A white rotary knob sets the output of a mist machine. It needs a dark surround, so that people find it at once on the pale housing. The surround also has to hide what lies round the shaft.

Requirements, measured from the knob's axis and the wall's outer face:
- The wall is ABS, flat over at least 300 mm of width, 50 mm above the axis and 50 below.
- The knob is 48 across, and its rim turns 3 mm off the wall.
- The control's fixing nut, 18.5 across its corners, sits on the wall. A small locating hole reaches 11 from the axis. The nut should stay reachable with the knob pulled off.
- The surface is wiped with water-based disinfectant. No screws may show.
- 500 pieces a year.

Black acrylic sheet has its colour right through and a smooth face that wipes clean, so it needs no paint. Laser cutting leaves clean edges and no tool to pay for at 500 a year.

The knob's rim turns 3 mm off the wall. A 2 mm sheet leaves 1 mm below it, so the knob doesn't rub.

The panel is 136 wide and 95 high with 4 mm corners. That stays on the flat wall, and shows 44 mm of black at each side of the knob.

One hole of 28 mm clears the nut by almost 5 mm all round, enough for a spanner socket, and takes in the locating hole. The 48 mm knob covers it by 10 mm on every side. Adhesive holds the panel, so there are no screws.

The model, in CadQuery:

```python
"""Knob panel."""

import cadquery as cq

PANEL_W = 136
PANEL_H = 95
PANEL_T = 2

result = (
    cq.Workplane("XY")
    .box(PANEL_W, PANEL_H, PANEL_T, centered=(True, True, False))
    .edges("|Z")
    .fillet(4)
    .faces(">Z")
    .workplane(origin=(0, 0, PANEL_T))
    .hole(28)
)
```
